Needed 10,000 times a year, this part closes a 47 mm mecanum wheel from outside, over nine 1.6 x 24 mm steel pins that already stand in the motor-side half with their rollers on. From the wheel's middle plane outward, the pins' middles are at height 0 on a 19 mm radius, every 40° from 0°, leaning 45° with their outer ends anticlockwise as seen from outside; the rollers are 9 mm thick, 7 mm at the ends, 19.2 mm long, and carry up to 15 N. The motor-side half offers a recess 1 mm deep, 24.1 mm wide narrowing to 23.5, and on an 8.8 mm radius a 2.6 mm hole at 0° and four 2 mm tapping screws, at 45° and every 90° on, which reach height 5.6; the drive shaft's adapter ends 1 mm below the plane, with a pilot for a 2 x 8 mm screw with a 4.8 mm washer head.

The half has to drop over nine slanted pins at once, so its slots open toward the middle plane in wide funnels. The same direction lets an ABS moulding leave its tool without slides.

The slots give the pins play, but not evenly: 0.02 mm toward the axle and 0.2 mm away from it. A roller pressed by the floor therefore hardly sinks, and the lobes, at 23.0 mm radius, stay 0.5 mm inside the wheel's outline.

A tapered spigot 1 mm high centres this half in the recess with about 0.1 mm clearance. A peg, 2.4 mm at its root, sets the angle, so both sets of slots line up.

The floor is 1.2 mm thick, or 2.2 mm with the spigot. Four bosses, 4.2 mm across and 7.6 mm high, give the tapping screws 6.6 mm of thread and stay closed on the outside. The centre screw's seat lies at height 2, which leaves 5 mm of thread in the adapter.

The part in FreeCAD (millimetres):

```python
"""Outer hub A."""

import math
import FreeCAD as App
import Part
from FreeCAD import Vector

DRAFT = 1
COVE = 0.6
WHEEL_R = 23.5
ROLLERS, ROLLER_SKEW, ROLLER_R, ROLLER_END_R, TREAD_L = 9, 45, 4.5, 3.5, 18.6
ROLLER_CIRCLE_R = WHEEL_R - ROLLER_R
CORE_L = 19.2
PIN_D = 1.6
PIN_L = 24
ROLLER_GAP, ROLLER_END_PLAY, PIN_PLAY = 0.45, 0.2, 0.1
SLOT_MOUTH, SLOT_FLARE, SLOT_END_FLARE = 3, 25, 10  # each pin slot opens like a funnel
# room toward the axle, away from it, over the pin and beyond its end, and the height at which the funnel ends
PIN_SLOTS = (PIN_PLAY / 5, 2 * PIN_PLAY, PIN_PLAY, 2 * PIN_PLAY, 7.2)  # the play lies outward, so a loaded roller keeps the lobes off the floor
HUB_H, HUB_PARTING, DRUM_R, RIM_R, RECESS_R, FLOOR_R = 10.9, 9, 13.8, 17.6, 12.7, 12.2
LOBE = [  # degrees from the roller's middle, tip radius, half depth, lowest and highest z
    (10, 19.6, 1.4, 8.0, 9.2), (12.5, 21.1, 2.4, 6.7, 9.8), (16, 22.5, 3.3, 5.5, 10.9), (21, 23.0, 3.6, 4.9, 11.4), (26, 22.8, 3.6, 5.4, 11.3),
    (32, 21.7, 3.3, 6.8, 11.1), (40, 20.0, 2.9, 7.8, 10.8), (48, 18.4, 2.2, 8.3, 10.4), (56, 17.0, 1.4, 8.6, 9.7)]
BLEND_RUN, BLEND_FALL = 1.35, 0.3  # a lobe's inner flank: its length and its drop, as parts of the lobe's depth and height
FIN = [  # the ridge behind each pin slot, in the same terms
    (20, 19.6, 2.4, 6.2, 9.8), (24, 21.2, 3.2, 4.5, 10.0), (28, 21.4, 3.3, 4.3, 10.0), (33, 20.6, 3.1, 5.2, 9.9),
    (40, 19.1, 2.6, 6.6, 9.8), (47, 17.6, 2.0, 7.7, 9.6), (53, 16.4, 1.4, 8.3, 9.4)]
EGG = [  # half a section: part of its depth in from the tip, part of its height, and the way on from there
    (0, 0, 0, 1), (0.08, 0.55, -0.3, 0.9), (0.42, 0.9, -0.85, 0.4), (1, 1, -1, 0), (1.6, 0.8, -0.8, -0.6), (1.9, 0.4, -0.4, -0.9)]
SPIGOT_R, SPIGOT_H, PEG_D, PEG_H = 11.7, 1, 2.4, 2.4
INNER_FLOOR, OUTER_FLOOR = 3.8, 1.2
HUB_BOSS_D = 10.6
HUB_SCREW_R, HUB_SCREWS, HUB_SCREW_SEAT, HUB_SCREW_L = 8.8, 4, 2.4, 8
SCREW_BOSS_D, SCREW_BOSS_TOP, PILOT_D = 4.2, 7.6, 1.6
WHEEL_SCREW_SEAT = 2

ORIGIN, AXLE = Vector(0, 0, 0), Vector(0, 0, 1)


def around(shape):
    """One copy of the shape for each roller."""
    return [shape.rotated(ORIGIN, AXLE, i * 360 / ROLLERS) for i in range(ROLLERS)]


def polygon(points):
    """A face with straight sides."""
    return Part.Face(Part.makePolygon(points + points[:1]))


def rounded_line(points, rounded, radius):
    """The edges of a polyline in the XZ plane, with some of its corners rounded."""
    corners = [Vector(x, 0, z) for x, z in points]
    edges, start = [], corners[0]
    for i in range(1, len(corners) - 1):
        corner = corners[i]
        if i in rounded:
            back = (corners[i - 1] - corner).normalize()
            on = (corners[i + 1] - corner).normalize()
            half_angle = back.getAngle(on) / 2
            run = radius / math.tan(half_angle)
            middle = corner + (back + on).normalize() * (radius / math.sin(half_angle) - radius)
            first, last = corner + back * run, corner + on * run
            edges.append(Part.LineSegment(start, first).toShape())
            edges.append(Part.Arc(first, middle, last).toShape())
            start = last
        else:
            edges.append(Part.LineSegment(start, corner).toShape())
            start = corner
    edges.append(Part.LineSegment(start, corners[-1]).toShape())
    return edges


def bulge(start, end, radius):
    """An arc in the XZ plane that bulges to the right of its way."""
    start, end = Vector(start[0], 0, start[1]), Vector(end[0], 0, end[1])
    chord = end - start
    sagitta = radius - math.sqrt(radius ** 2 - (chord.Length / 2) ** 2)
    side = Vector(0, 1, 0).cross(chord).normalize()
    return Part.Arc(start, (start + end) * 0.5 + side * sagitta, end).toShape()


def roller_seat():
    """The first roller's place in its wheel, z along the pin."""
    return App.Placement(Vector(ROLLER_CIRCLE_R, 0, 0), App.Rotation(Vector(1, 0, 0), -ROLLER_SKEW))


def barrel(gap=0.0, length=TREAD_L):
    """The roller's outside: an arc whose envelope round the wheel is a circle."""
    low, high = Vector(ROLLER_END_R + gap, 0, -length / 2), Vector(ROLLER_END_R + gap, 0, length / 2)
    tread = Part.Arc(low, Vector(ROLLER_R + gap, 0, 0), high).toShape()
    rest = rounded_line([(high.x, high.z), (0, length / 2), (0, -length / 2), (low.x, low.z)], (), 0)
    return Part.Face(Part.Wire([tread] + rest)).revolve(ORIGIN, AXLE, 360)


def teardrop(rows, blended=False):
    """A lobe, lofted through egg-shaped sections that are widest at the mould's parting. Blended, its crown flows into the hub's face."""
    sections = []
    for angle, tip, depth, low, high in rows:
        over, under = high - HUB_PARTING, HUB_PARTING - low
        points = [(tip - i * depth, HUB_PARTING - h * under) for i, h, _, _ in EGG[:0:-1]] + [(tip - i * depth, HUB_PARTING + h * over) for i, h, _, _ in EGG]
        ways = [(-u * depth, v * under) for _, _, u, v in EGG[:0:-1]] + [(u * depth, v * over) for _, _, u, v in EGG]
        if blended:
            run, fall = BLEND_RUN * depth, BLEND_FALL * over
            points[-2:] = [(tip - depth - run / 2, high - 0.4 * fall), (tip - depth - run, high - fall)]
            ways[-2:] = [(-run, -1.2 * fall)] * 2
        c, s = math.cos(math.radians(angle)), math.sin(math.radians(angle))
        points = [Vector(x * c, x * s, z) for x, z in points]
        ways = [Vector(x * c, x * s, z) * 0.55 for x, z in ways]
        # a cubic through the points, with a pole a third of the way before and after each
        poles = [points[0]]
        for i, (point, way) in enumerate(zip(points, ways)):
            if i > 0:
                poles.append(point - way * (1 / 3))
            if i < len(points) - 1:
                poles.append(point + way * (1 / 3))
        poles.append(points[-1])
        egg = Part.BSplineCurve()
        egg.buildFromPolesMultsKnots(poles, [4] + [2] * (len(points) - 2) + [4], [float(i) for i in range(len(points))], False, 3)
        sections.append(Part.Wire([egg.toShape(), Part.LineSegment(points[-1], points[0]).toShape()]))
    return Part.makeLoft(sections, True, False, False, 8)


def hub_blank():
    """Drum, rim and the nine lobes, before the rollers' rooms are cut."""
    lobe, fin = teardrop(LOBE, blended=True), teardrop(FIN)
    top, parting, foot = (RIM_R - 1.9, HUB_H), (RIM_R, HUB_PARTING), (RIM_R - 0.5, HUB_PARTING - 1.2)
    wall = rounded_line([top, (RECESS_R, HUB_H), (FLOOR_R, INNER_FLOOR), (FLOOR_R - 0.1, 0), (DRUM_R, 0), (DRUM_R + 0.3, 5), foot], (1,), 0.6)
    wall += [bulge(foot, parting, 1.8), bulge(parting, top, 2)]
    blank = Part.Face(Part.Wire(wall)).revolve(ORIGIN, AXLE, 360)
    return blank.fuse(around(lobe.fuse(fin)))


def pin_slot():
    """The blind slot for a pin's end. It opens toward the wheel's middle, as the mould draws and as the wheel is closed."""
    inward, outward, over, beyond, throat = PIN_SLOTS
    side, root, end = PIN_D / 2 + over, TREAD_L / 2 - 1, PIN_L / 2 + beyond
    c, s = math.cos(math.radians(ROLLER_SKEW)), math.sin(math.radians(ROLLER_SKEW))

    def at(along, up):
        return Vector(0, along * s - up * c, along * c + up * s)

    heel, flare = at(end, -side), (throat - SLOT_MOUTH) * math.tan(math.radians(SLOT_FLARE))
    near, far = ROLLER_CIRCLE_R - PIN_D / 2 - inward, ROLLER_CIRCLE_R + PIN_D / 2 + outward
    lengthwise = polygon([
        Vector(0, at(root, side).y, SLOT_MOUTH),
        Vector(0, heel.y + (heel.z - SLOT_MOUTH) * math.tan(math.radians(SLOT_END_FLARE)), SLOT_MOUTH),
        heel, at(end, side), at(root, side)]).extrude(Vector(WHEEL_R, 0, 0))
    across = polygon([
        Vector(near - flare, 0, SLOT_MOUTH), Vector(far + flare, 0, SLOT_MOUTH), Vector(far, 0, throat),
        Vector(far, 0, HUB_H), Vector(near, 0, HUB_H), Vector(near, 0, throat)]).extrude(Vector(0, WHEEL_R, 0))
    return lengthwise.common(across)


def roller_room():
    """What one roller and the end of its pin take from that half of the hub."""
    face, width = CORE_L / 2 + ROLLER_END_PLAY, ROLLER_END_R + ROLLER_GAP - 0.05
    opening = polygon([  # open under the roller's end, for the mould
        Vector(-width, 0, face), Vector(width, 0, face),
        Vector(width + 0.3, 6, face), Vector(-width - 0.3, 6, face)]).extrude(Vector(0, 0, -face / 2))
    seat = roller_seat().toMatrix()
    roller = barrel(ROLLER_GAP, 2 * face).transformed(seat)
    room = roller.fuse(opening.transformed(seat)).removeSplitter()
    return room.fuse(pin_slot()).removeSplitter()


def hub_rim():
    return hub_blank().cut(around(roller_room()))


def web(thickness, boss_top, taper):
    """A hub's floor, coved into its middle boss and into the wall of the recess."""
    boss, wall = HUB_BOSS_D / 2, FLOOR_R + 0.05
    section = rounded_line([
        (0, 0), (RECESS_R, 0), (RECESS_R, thickness + 2 * COVE), (wall + 0.1, thickness + 2 * COVE), (wall, thickness), (boss, thickness),
        (boss - (boss_top - thickness) * math.tan(math.radians(taper)), boss_top), (0, boss_top), (0, 0)], (4, 5, 6), COVE)
    return Part.Face(Part.Wire(section)).revolve(ORIGIN, AXLE, 360)


def outer_floor():
    """The outer half's web, with spigot and peg, four screw bosses and the seat of the wheel screw."""
    plain = web(OUTER_FLOOR, WHEEL_SCREW_SEAT, 30 * DRAFT)
    spigot = Part.makeCone(SPIGOT_R - 0.05, SPIGOT_R + 0.25, SPIGOT_H, Vector(0, 0, -SPIGOT_H))
    peg = Part.makeCone(PEG_D / 2 - 0.2, PEG_D / 2, PEG_H, Vector(HUB_SCREW_R, 0, -SPIGOT_H - PEG_H))
    bosses, holes = [], []
    for i in range(HUB_SCREWS):
        angle = math.radians(45 + i * 360 / HUB_SCREWS)
        x, y = HUB_SCREW_R * math.cos(angle), HUB_SCREW_R * math.sin(angle)
        bosses.append(Part.makeCone(SCREW_BOSS_D / 2 + 0.15, SCREW_BOSS_D / 2, SCREW_BOSS_TOP, Vector(x, y, 0)))
        holes.append(Part.makeCone(PILOT_D / 2 + 0.04, PILOT_D / 2 - 0.04, HUB_SCREW_L + SPIGOT_H - HUB_SCREW_SEAT + 0.7, Vector(x, y, -SPIGOT_H)))
    holes.append(Part.makeCylinder(1.1, 4 * WHEEL_SCREW_SEAT, Vector(0, 0, -2 * WHEEL_SCREW_SEAT)))
    return plain.fuse([spigot, peg] + bosses).removeSplitter().cut(holes)


rim, floor = hub_rim(), outer_floor()
hub = rim.fuse(floor).removeSplitter()

result = hub
Part.show(result)
```
